The rear of a robot's shoulder drive points forward and is in plain sight, so it needs a cover, 40 a year. Measured from the drive's rear face, its housing is 62 mm across and widens to 70 from 37 mm in front; behind the face stand six M3 screw heads 3 mm high on a 56 mm circle, a 31 mm hub 4 mm high and a slowly turning 16 mm magnet that reaches 8 mm. A block of potted leads, 18 mm wide, stands out to a 36.5 mm radius at 5.6 to 12.6 mm in front of the face, on a tongue of the circuit board that is as wide, reaches as far out and begins at 4 mm, the arm's shell turns round the cover with a 73 mm hole, and a trim ring of 33.5 by 41.5 mm is let into the end.

A cup slid over the housing hides everything at once. It could be turned, but the stepped inside and the slot make it a natural print, so it is sintered PA12, painted, and bonded to the housing. No screws show.

Outside it is 70 mm across, flush with the drive's wider front, and leaves 1.5 mm to the arm's shell. The bore of 62.35 mm slides over the housing with room for adhesive. The wall between is 3.8 mm, and the cup covers the housing's whole 37 mm, up to the step.

The end follows what lies behind it. Its inner face is 9 mm back at the middle, 1 mm clear of the magnet, and 7 mm back further out. Towards the rim it slopes in over the screw heads. Outside, a groove 1.5 mm deep takes the trim ring and leaves 2.5 mm of nylon.

A slot 20 mm wide runs to the open rim, so the cup passes the potted leads when it is pushed on.

The rim stops the cup at the right depth: it is pushed on until it meets the step to the drive's wider front. With a shorter rim the cup could go 0.9 mm too far and rest on the screw heads with 0.1 mm left to the turning magnet, which is less than a print's tolerance.

The model, in CadQuery:

```python
"""Shoulder cap."""

import cadquery as cq

FAR = 400  # reaches through any piece

# the arm's drive
front_d = 70
shell_d = 62
boss_d = 31  # diameter of the cover's pilot
boot_width = 18  # the potting round the chain's leads

profile = [
    (0, -11),
    (33, -11),
    (33, -9.5),
    (42, -9.5),
    (42, -11),
    (54, -10),
    (front_d, -4),
    (front_d, 37),
    (shell_d + 0.35, 37),
    (shell_d + 0.35, -3.5),  # the rim stops on the housing's step
    (54, -7),
    (boss_d, -7),
    (boss_d - 4, -9),
    (0, -9),
]  # diameter, z

cap = (
    cq.Workplane("XZ")
    .polyline([(d / 2, z) for d, z in profile])
    .close()
    .revolve(360, (0, 0, 0), (0, 1, 0))
)

# for the leads' potting
cap = cap.cut(
    cq.Workplane("XY", origin=(0, 0, 3))
    .box(boot_width + 2, FAR, 40 - 3, centered=(True, False, False))
)

result = cap
```
